Inside a robot's forearm three shafts run one in another. This one is the middle one and takes a motor's torque to the wrist: 8 N m at peak, up to 3,300 rpm.

Positions are from its rear end. A ball bearing inside it, 24 mm outside and 6 wide, sits at 4 to 10 mm between two circlips and carries the inner shaft. It must keep its running play. A toothed pulley, bore 30 with a 4 mm keyway, is pressed on at 13 to 41.5 mm. Next comes a ball bearing of bore 30, at 41.5 to 50.5. The front end, at 642 mm, goes into a splined sleeve: 57 teeth of module 0.5, over the last 16 mm. The sleeve reaches back 27 mm from that end. The next support is about 39 mm beyond.

The outer tube's bore is 38 mm. The inner shaft is 19 mm thick, with a 20 mm sleeve near its front. No part may touch another while turning. 100 a year.

The room between 20 and 38 mm sets the section. Drawn C45 tube of 33 × 5 leaves 2.5 mm of air outside, and 1.5 mm inside over the sleeve. Only the ends are turned. At this size the tube whirls at about 12,000 rpm, far above its 3,300.

The pulley and the bearing share one ground seat of 30 mm, and the step up to 33 stops the bearing. The rear 13 mm is relieved to 29.5, so no hub is pressed on over the small inner bearing and its play survives. That bearing's 24 mm bore has a circlip groove on each side.

The key seat is 2.4 mm deep and leaves 1.1 mm of wall, the thinnest spot. The key's force is only 8/0.015 = 530 N.

The front teeth are hobbed, with an 11 mm neck of 27.1 mm behind them for the hob to run out. At 8 N m the neck sees about 4 MPa of shear.

The part in build123d (millimetres):

```python
"""Middle tube, along z. Its rear end lies at z = -224, its front end at z = 418."""

import math
from dataclasses import dataclass
from build123d import *

PITCH = {3: 0.5, 4: 0.7, 5: 0.8, 6: 1, 8: 1.25, 10: 1.5, 12: 1.75, 16: 2, 20: 2.5}
SHAFT_FIT = 0.01  # k5: seats stand this much over size
PRESS = 0.02    # the key seat (P9) is this much under size
LEAD_IN, SEAL_LEAD_ANGLE = 0.5, 30
X, Y, Z = Vector(1, 0, 0), Vector(0, 1, 0), Vector(0, 0, 1)
WAY = {"x": X, "y": Y, "z": Z}
CUT = Mode.SUBTRACT


def at(point, z=Z, x=None):
    """A place whose z points along z."""
    z = Vector(z).normalized()
    if x is None:
        x = Z if abs(z.X) > 0.99 else X - z * z.X
    return Plane(Vector(point), x_dir=x, z_dir=z).location


def polar(r, angle, centre=(0, 0)):
    return centre[0] + r * math.cos(math.radians(angle)), centre[1] + r * math.sin(math.radians(angle))


def level(axis, value):
    """The sketch plane across an axis. Its coordinates are y z, x z or x y."""
    return {"x": Plane.YZ.offset(value), "y": Plane.XZ.offset(-value), "z": Plane.XY.offset(value)}[axis]


def outline(points):
    """A polygon. A third number rounds that corner."""
    if not isinstance(points, list):
        return points
    face = Face(Wire.make_polygon([p[:2] for p in points]))
    for p in points:
        if len(p) > 2 and p[2]:
            face = face.fillet_2d(p[2], [face.vertices().sort_by_distance((*p[:2], 0))[0]])
    return face


def corners(u0, u1, v0, v1, r=0):
    return [(u0, v0, r), (u1, v0, r), (u1, v1, r), (u0, v1, r)]


def circle(d, centre=(0, 0)):
    return Pos(*centre) * Face(Wire.make_circle(d / 2))


def prism(axis, sketch, start, end, mode=Mode.ADD, taper=0):
    """Extrudes a sketch, or a list of corners, along an axis."""
    return extrude(level(axis, start) * outline(sketch), amount=end - start, dir=WAY[axis], taper=taper, mode=mode)


def turned(profile, place=Location(), mode=Mode.ADD):
    """Revolves a profile of (diameter, z) about the z of a place."""
    return revolve(place * (Plane.XZ * outline([(p[0] / 2, *p[1:]) for p in profile])), Axis(place), mode=mode)


@dataclass
class Cut:
    """A machined feature. It starts at place and goes down its z by depth.
    kind: drill, ream, tap, sink (countersink), seat (flat floor), bore (a seat that fits) or pocket (of any outline)."""
    kind: str
    place: Location
    size: object
    depth: float
    blind: bool = False
    cored: float = 0    # what is open already, across
    above: float = 0    # stock over the mouth
    lead: float = 0     # length of the slope that leads an O-ring in

    def profile(self):
        d, deep = self.size, self.depth
        if self.kind == "sink":
            return [(0, 0), (d, 0), (0, -d / 2)]
        steps = [(0, self.above), (d, self.above), (d, -deep)]
        if self.kind in ("bore", "ream"):
            steps[1:2] = [(d + 2 * (self.lead * math.tan(math.radians(SEAL_LEAD_ANGLE)) or LEAD_IN), 0), (d, -(self.lead or LEAD_IN))]
        if self.kind == "tap" and self.blind:
            d, deep = d - PITCH[d], deep + 2 * PITCH[d]
            steps += [(d, -self.depth), (d, -deep)]
        return steps + [(0, -deep - (d / 2 * math.tan(math.radians(20)) if self.blind else 0))]

    def solid(self):
        if self.kind == "pocket":
            return self.place * Solid.extrude(Pos(0, 0, self.above) * outline(self.size), -Z * (self.depth + self.above))
        return self.place * Solid.revolve(Plane.XZ * outline([(d / 2, z) for d, z in self.profile()]), 360, Axis.Z)


def machine(cuts):
    """Takes the features away, seats first and holes after them."""
    for c in cuts:
        if c.kind == "pocket" or c.size > 40:
            add(c.solid(), mode=CUT, clean=False)
    for kinds in (("seat", "bore", "sink"), ("drill", "ream"), ("tap",)):
        if tools := [c.solid() for c in cuts if c.kind in kinds and c.size <= 40]:
            add(tools, mode=CUT, clean=False)


BEARINGS = {"6001": (12, 28, 8), "6005": (25, 47, 12), "6901": (12, 24, 6), "6906": (30, 47, 9), "6909": (45, 68, 12), "6911": (55, 80, 13)}
CIRCLIPS = {24: (25.2, 1.2), 28: (29.4, 1.2), 47: (49.5, 1.75)}  # DIN 472: groove and thickness for each bore
CIRCLIP_PLAY = 0.1
KEY_WIDTH = 4
KEY_LENGTH = 12
KEY_SEAT = 2.4


def circlip_groove(bore, face, way=1):
    """The points of a profile that runs down a bore, for a groove to one side of the face that the clip holds."""
    groove, thick = CIRCLIPS[round(bore)]
    low, high = sorted((face, face + way * (thick + CIRCLIP_PLAY)))
    return [(bore, high), (groove, high), (groove, low), (bore, low)]


def key_seat(d, z):
    half = (KEY_WIDTH - PRESS) / 2
    return Cut("pocket", at((d / 2, 0, z), X, Z), corners(-KEY_LENGTH / 2 - 0.1, KEY_LENGTH / 2 + 0.1, -half, half, 1.9), KEY_SEAT, above=0.5)


ARM_FRONT = 400
ARM_BACK = -213
MIDDLE_D = 30
PULLEY_BEARING = 4.5  # depth of the middle tube's bearing in the outer pulley, behind its circlip
A5_BELT_X, A4_BELT_X = ARM_BACK + 2, ARM_BACK + 26
MIDDLE_STOCK = (33, 23)
REAR_BEARING, TAIL_BEARING = A4_BELT_X + PULLEY_BEARING, A5_BELT_X - 9  # of the middle tube, and of the inner shaft, clear of the pulley's press fit
MIDDLE_BACK = TAIL_BEARING - 4
MIDDLE_END = ARM_FRONT + 18
RELIEF_D = MIDDLE_D - 0.5
SPLINE_MODULE, SPLINE_ANGLE, SPLINE_PLAY, SPLINE_GAP = 0.5, 25, 0.04, 1  # involute, centred on the flanks
LONG_NECK, SHORT_NECK = 11, 6  # behind the teeth of a long and of a short shaft


def bore_mouth(d, z, way):
    """The chamfer of a bore, in a profile that runs down it."""
    return [(d + 2 * LEAD_IN, z), (d, z - way * LEAD_IN)][::way]


@dataclass(frozen=True)
class Spline:
    """A plug-in joint. Its sleeve is bonded on the long shaft, and slides in grease on to the short one."""
    teeth: int
    length: float
    sleeve: float
    funnel: float  # catches the short shaft, however the long one sags in the tube round it

    def diameter(self, modules):
        return SPLINE_MODULE * (self.teeth + 2 * modules)

    @property
    def tip(self):
        return self.diameter(1)

    @property
    def neck(self):
        return self.diameter(-1.4)

    def section(self, heights=(-1.25, 0, 1.1), play=SPLINE_PLAY):
        """Of a shaft or a broach. The involutes are in facets"""
        angle, flank = math.radians(SPLINE_ANGLE), []
        for d in map(self.diameter, heights):
            pressure = math.acos(min(1, self.diameter(0) * math.cos(angle) / d))
            flank.append((d / 2, math.degrees((math.pi * SPLINE_MODULE / 2 - play) / self.diameter(0) + math.tan(angle) - angle - math.tan(pressure) + pressure)))
        return [polar(r, 360 * k / self.teeth + side * half) for k in range(self.teeth) for side in (-1, 1) for r, half in flank[::-side]]

    @property
    def broach(self):
        return self.section((-0.6, 0.3, 1.2), 0)

    def end(self, body, z, way):
        """The blank of a shaft's end, with the neck that the hob runs out in, in the order in which the profile runs."""
        start, shoulder = z - way * self.length, z - way * (self.length + (LONG_NECK if way > 0 else SHORT_NECK))
        return [(body, shoulder), (self.neck, shoulder), (self.neck, start), (self.tip, start), (self.tip, z - way * 1.5), (self.neck, z)][::way]

    @property
    def sleeve_profile(self):
        """z = 0 is the long shaft's end."""
        bore, back, front = self.diameter(-0.5), -self.length - LONG_NECK, SPLINE_GAP + self.length
        return [*bore_mouth(bore, back, -1), (self.sleeve, back), (self.sleeve, front), (bore + 2 * self.funnel, front), (bore, front - self.funnel)]


MIDDLE_SPLINE = Spline(57, 16, 35, 2.5)
TUBE_SEAT = BEARINGS["6901"][1]  # H6, so that the small bearing keeps its play
MIDDLE_TUBE = [(RELIEF_D, MIDDLE_BACK), (RELIEF_D, A5_BELT_X), (MIDDLE_D + SHAFT_FIT, A5_BELT_X + 1), *[(d, REAR_BEARING + BEARINGS["6906"][2]) for d in (MIDDLE_D + SHAFT_FIT, MIDDLE_STOCK[0])],
               *MIDDLE_SPLINE.end(MIDDLE_STOCK[0], MIDDLE_END, 1), (MIDDLE_STOCK[1], MIDDLE_END), (MIDDLE_STOCK[1], A5_BELT_X), (TUBE_SEAT, A5_BELT_X),
               *circlip_groove(TUBE_SEAT, TAIL_BEARING + BEARINGS["6901"][2]), *circlip_groove(TUBE_SEAT, TAIL_BEARING, -1), *bore_mouth(TUBE_SEAT, MIDDLE_BACK, -1)]
MIDDLE_KEY = (MIDDLE_D, A5_BELT_X + 15)
MIDDLE_TEETH = (MIDDLE_SPLINE, MIDDLE_END - MIDDLE_SPLINE.length)
profile = MIDDLE_TUBE
seats = [MIDDLE_KEY]
cuts = ()
teeth = MIDDLE_TEETH

with BuildPart() as shaft:
    turned(profile, Rot(0, 0, 180))
    if teeth:
        spline, start = teeth
        prism("z", circle(spline.sleeve) - outline(spline.section()), start, start + spline.length, CUT)
    machine([key_seat(d, z) for d, z in seats] + list(cuts))

result = shaft.part
```
